Upper of two frame plates, 40 mm apart, in a spraying quadcopter. Datum: middle of the four motors, x forward, mm.
- Tank (114x186, corners cut 20x27) at (0, 0) and battery (55x134) at (−154.5, 0) pass through by hand. A 24 wide leaf moves between x −127 and −123.
- Arm brackets, 137 out on the diagonals: M3 at their centre and at ±11 along, ±17.3 across; 4 mm pips at (−11, −9.5), (11, 9.5).
- M3 screws: (±54, ±101), (±69, ±20), (240, ±50), (−190.5, ±50). Tapping screws 2.9: (258, ±57).
- M3 threads for parts above: (108/119, ±122), (146/208, ±50/±82), (−114, ±105).
- Coupling, 22 across, at (85, 0); 2 mm leads at (137, ±67.6), (214, 67.6); hatch within x 132–228, y ±57, under a sealed cover.
- Each bracket pushes 780 N inward along its diagonal.
- Outdoors, pesticide; 1,000 yearly.

Everything here is a hole or an edge in one plane, so the plate is laser-cut from 2 mm aluminium 6061-T6 and anodised against the pesticide.

The narrowest load path is the strip beside the tank, 15.7 mm wide. One bracket sends 780 x cos 45° = 550 N along it: 550 / (15.7 x 2) = 18 MPa, far below yield. But the load is a push, and so thin a strip buckles before it yields. The screws at x ±54 and the brackets' inner screws at x ±77 hold its ends flat, which leaves 108 mm free: 4 x π² x 69,000 x (15.7 x 2³ / 12) / 108² = 2,440 N, 4.4 times the load.

The tank gets 1.1 mm of play a side, with its opening shifted 0.4 mm forward. The battery gets 1.5 mm. A notch in the battery opening's front edge lets the leaf move.

A 2 mm plate is thin for M3 threads, so the parts above screw into press nuts and standoffs in 4.2 mm holes. Plain screws pass 3.4 mm holes, and the pips locate in 4.2 mm. The hatch, 91 x 86 mm with 10 mm corners, leaves about 5 mm of metal to the nearest press nuts. The leads get 6 mm holes with room for grommets.

The model, in build123d:

```python
"""Top plate. x and y are the brief's; z = 0 is the plate's underside. The heights below count from the ground."""

import math
from build123d import *

ARM_Z = 256
CORNERS = {"front left": 45, "rear left": 135, "rear right": 225, "front right": 315}
M3_CLEAR = 3.4
PLATE, FRAME_GAP = 2, 40
DECK_Z = ARM_Z + FRAME_GAP / 2
TOP_Z = DECK_Z + PLATE
TOP_OUTLINE = [(252, 48), (264, 52), (264, 63), (249, 63), (196, 112), (130, 112), (130, 130), (99, 130), (80, 110), (-80, 110), (-93, 123), (-108, 120), (-130, 104), (-163, 92),
               (-168, 78), (-197, 72)]
CLAMP_R = 137
CLAMP_BOLTS = [(x, y) for x in (-11, 11) for y in (-17.3, 17.3)]
CLAMP_PIPS = [(-11, -9.5), (11, 9.5)]
PIP_D = 4
RAIL_Y = 110
RAIL_SCREW_IN = 9
RAIL_SCREWS_TOP = (-54, 54)
CROSS_X = 60
CROSS_SCREWS = (-20, 20)
NOSE_POSTS = [(240, -50), (240, 50)]
TAIL_MEMBER_X = -199.5
TAIL_MEMBER_SCREWS = (-50, 50)
CLINCH_HOLE = 4.2
TANK_Z = 286
WELL_HALF_LENGTH = 57
WELL_CHAMFER_X = 20
WELL_CHAMFER_Y = 27
WELL_TOP_Y = 94
WELL_BOTTOM_Y = 72
WELL_Z = 75
COUPLING_X = 85
WELL_PLAY, OPENING_SHIFT = 1.1, 0.4  # a catch low on the tank's back lets its top lean astern; the opening lies ahead to check that
NOSE_SCREWS = [(258, -57), (258, 57)]
TAIL_SCREW = (-114, 105)
BATTERY_X, BATTERY_HALF_WIDTH, BATTERY_SLOT_PLAY = (-182, -127), 67, 1.5
CATCH_WIDTH = 24
CATCH_ROOT_X = -125.2
HOOD_SCREWS = [(146, 82), (208, 82)]
HATCH = (136, 227, 43)
DAMPERS = [(x, y) for x in (146, 208) for y in (-50, 50)]
SUB = Mode.SUBTRACT


def polar(r, degrees):
    return r * math.cos(math.radians(degrees)), r * math.sin(math.radians(degrees))


def turned(point, degrees):
    x, y = polar(1, degrees)
    return point[0] * x - point[1] * y, point[0] * y + point[1] * x


def both_sides(half):
    """A whole outline from its left half."""
    return [*half, *[(x, -y) for x, y in reversed(half)]]


def pairs(points):
    return [(x, side * y) for x, y in points for side in (-1, 1)]


def rectangle(x0, x1, y0, y1):
    return [(x0, y0), (x1, y0), (x1, y1), (x0, y1)]


def outline(points, r=0, inset=0):
    """A polygon with round corners, drawn in by inset."""
    area = sum(a[0] * b[1] - b[0] * a[1] for a, b in zip(points, points[1:] + points[:1]))
    with BuildSketch() as sketch:
        Polygon(*(points if area > 0 else points[::-1]), align=None)
        if inset:
            offset(amount=-inset, kind=Kind.INTERSECTION)
        if r:
            fillet(sketch.vertices(), r)
    return sketch.sketch


def battery_outline(play, r=4):
    return outline(rectangle(*BATTERY_X, -BATTERY_HALF_WIDTH, BATTERY_HALF_WIDTH), r + play, -play)


def well_outline(z, inset=0, r=8):
    """The section of the tank's lower body at a height."""
    y = WELL_BOTTOM_Y + (WELL_TOP_Y - WELL_BOTTOM_Y) * (z - WELL_Z) / (TANK_Z - WELL_Z)
    x, corner = WELL_HALF_LENGTH, WELL_HALF_LENGTH - WELL_CHAMFER_X
    return outline(both_sides([(x, y - WELL_CHAMFER_Y), (corner, y), (-corner, y), (-x, y - WELL_CHAMFER_Y)]), r - inset, inset)


ROOT_BOLTS = [turned((CLAMP_R + x, y), a) for a in CORNERS.values() for x, y in CLAMP_BOLTS]
ROOT_PINS = [polar(CLAMP_R, a) for a in CORNERS.values()]  # screws whose tips enter the tubes and keep the motors upright
ROOT_PIPS = [turned((CLAMP_R + x, y), a) for a in CORNERS.values() for x, y in CLAMP_PIPS]
TAIL_BOLTS = [(TAIL_MEMBER_X + RAIL_SCREW_IN, y) for y in TAIL_MEMBER_SCREWS]
CROSS_BOLTS = [(side * (CROSS_X + RAIL_SCREW_IN), y) for side in (-1, 1) for y in CROSS_SCREWS]
BRACKET_SCREWS = [(108, 122), (119, 122)]
TOP_NUTS = pairs(BRACKET_SCREWS + HOOD_SCREWS) + DAMPERS


def rail_bolts(xs):
    return pairs([(x, RAIL_Y - RAIL_SCREW_IN) for x in xs])


def frame_sketch(edge, z, shift, screws, pressed):
    """What both plates share: the openings for tank and battery, and the holes for screws and press nuts."""
    with BuildSketch() as plate:
        add(outline(both_sides(edge), 2))
        add(Pos(shift, 0) * well_outline(z, -WELL_PLAY), mode=SUB)
        add(battery_outline(BATTERY_SLOT_PLAY, 2), mode=SUB)
        with Locations(*ROOT_BOLTS, *CROSS_BOLTS, *NOSE_POSTS, *TAIL_BOLTS, *screws):
            Circle(M3_CLEAR / 2, mode=SUB)
        with Locations(*ROOT_PIPS):
            Circle(PIP_D / 2 + 0.1, mode=SUB)
        with Locations(*pressed):
            Circle(CLINCH_HOLE / 2, mode=SUB)
    return plate.sketch


COAX_HOLES, COMPASS_HOLE, COAX_HOLE_D = pairs([(137, 67.6)]), (214, 67.6), 6

with BuildPart() as plate:
    with BuildSketch():
        add(frame_sketch(TOP_OUTLINE, TOP_Z, OPENING_SHIFT, rail_bolts(RAIL_SCREWS_TOP) + ROOT_PINS + NOSE_SCREWS,
                         TOP_NUTS + pairs([TAIL_SCREW])))
        with Locations((COUPLING_X, 0)):
            Circle(14, mode=SUB)
        add(outline(rectangle(HATCH[0], HATCH[1], -HATCH[2], HATCH[2]), 10), mode=SUB)
        add(outline(rectangle(BATTERY_X[1] - 5, CATCH_ROOT_X + 4, -CATCH_WIDTH / 2, CATCH_WIDTH / 2), 1, -0.6), mode=SUB)
        with Locations(*COAX_HOLES, COMPASS_HOLE):
            Circle(COAX_HOLE_D / 2, mode=SUB)
    extrude(amount=PLATE)

result = plate.part
```
